On a satellite's deck a 2.5 kg instrument rides through launch on a stem, then leaves on a 12.7 mm tube that keeps sliding out through the same opening. Depths count from the deck's top: the stem is 23.9 mm in diameter down to 62.5 mm, with a collar under its head that tapers at 30 degrees to the axis from 32 mm; a lock with an M12 x 1 nose enters from the side at 49 mm and draws the stem down with 900 N, against a launch pull of 300 N and a side load of 150 N up to 70 mm above the deck. The part hangs from a 12 mm plate whose underside is at 35 mm, with a 36.2 mm hole and four M4 threads on a 47 mm circle; below that plate it has a radius of 31 mm and a depth of 43 mm. One is needed a year.

Everything here must share one axis: the cone that seats the collar, the bore that steadies the stem, and the bush that guides the tube. That makes it a turned part in 6061, 70 mm long, anodised.

The cone opens to 32 mm at the deck and narrows to the 24 mm bore. The 900 N spreads over a projected π x (16² - 12²) = 352 mm², only 2.6 MPa. The bore gives the stem 0.05 mm a side over more than 50 mm. The side load's moment, 150 x 70 N mm, so becomes about 200 N at the stem's foot.

At 63 mm the bore steps down to 13 mm for the last 7 mm, which guides the tube with 0.15 mm a side once the stem has gone.

The upper neck is 36 mm, to pass the plate's hole. Below, a 58 mm body, 35 mm deep, takes the four long M4 screws and gives the lock about 17 mm of thread.

CAD program (CadQuery, mm):

```python
"""Tip seat. Z points up; the deck's top, from which depths count, is at z = 1033."""

from math import radians, tan
import cadquery as cq

EDGE = 0.4  # lead-in on turned edges
CLEAR = {2: 2.4, 3: 3.4, 4: 4.5, 5: 5.5, 6: 6.6, 10: 11, 12: 12.5}

PLATE_T = 20
MOUNT_Z = 30
BODY_Z, BODY_H = MOUNT_Z + 276, 724
TOP = BODY_Z + BODY_H
CEILING = TOP - PLATE_T
BULKHEAD_T = 12
HEAD_Z = CEILING - BULKHEAD_T
BOOM_D = 12.7
SEAT_Z, SEAT_R, SEAT_BODY_R, SEAT_BOLTS_R, SEAT_STEP = HEAD_Z - 35, 18, 29, 23.5, HEAD_Z - 28
SEAT_MOUTH, SEAT_CONE = 16, 30  # the stem's collar sits in this cone
LOCK_Z = HEAD_Z - 14
PULLER_M = 12
DECK_T = 3
DECK_TOP = TOP + DECK_T
TIP_STEM_D = 24


def seat_cone(r):
    """The point of the seat's cone at that radius."""
    return r, DECK_TOP - (SEAT_MOUTH - r) / tan(radians(SEAT_CONE))


bush, bore = BOOM_D / 2 + 0.15, TIP_STEM_D / 2

body = (
    cq.Workplane("XZ")
    .polyline([
        (bush, SEAT_Z + EDGE), (bush + EDGE, SEAT_Z),
        (SEAT_BODY_R - EDGE, SEAT_Z), (SEAT_BODY_R, SEAT_Z + EDGE),
        (SEAT_BODY_R, HEAD_Z - EDGE), (SEAT_BODY_R - EDGE, HEAD_Z),
        (SEAT_R, HEAD_Z),
        (SEAT_R, DECK_TOP - EDGE), (SEAT_R - EDGE, DECK_TOP),
        seat_cone(SEAT_MOUTH), seat_cone(bore),
        (bore, SEAT_STEP),
        (bush + EDGE, SEAT_STEP), (bush, SEAT_STEP - EDGE),
    ])
    .close()
    .revolve(360, (0, 0), (0, 1))
)

bolts = (
    cq.Workplane("XY", origin=(0, 0, SEAT_Z - 1))
    .polarArray(SEAT_BOLTS_R, 45, 360, 4)
    .circle(CLEAR[4] / 2)
    .extrude(HEAD_Z - SEAT_Z + 2)
)

# threads are plain, at their major diameter
lock = cq.Workplane("YZ", origin=(0, 0, LOCK_Z)).circle(PULLER_M / 2).extrude(SEAT_BODY_R + 1)

result = body.cut(bolts).cut(lock)
```
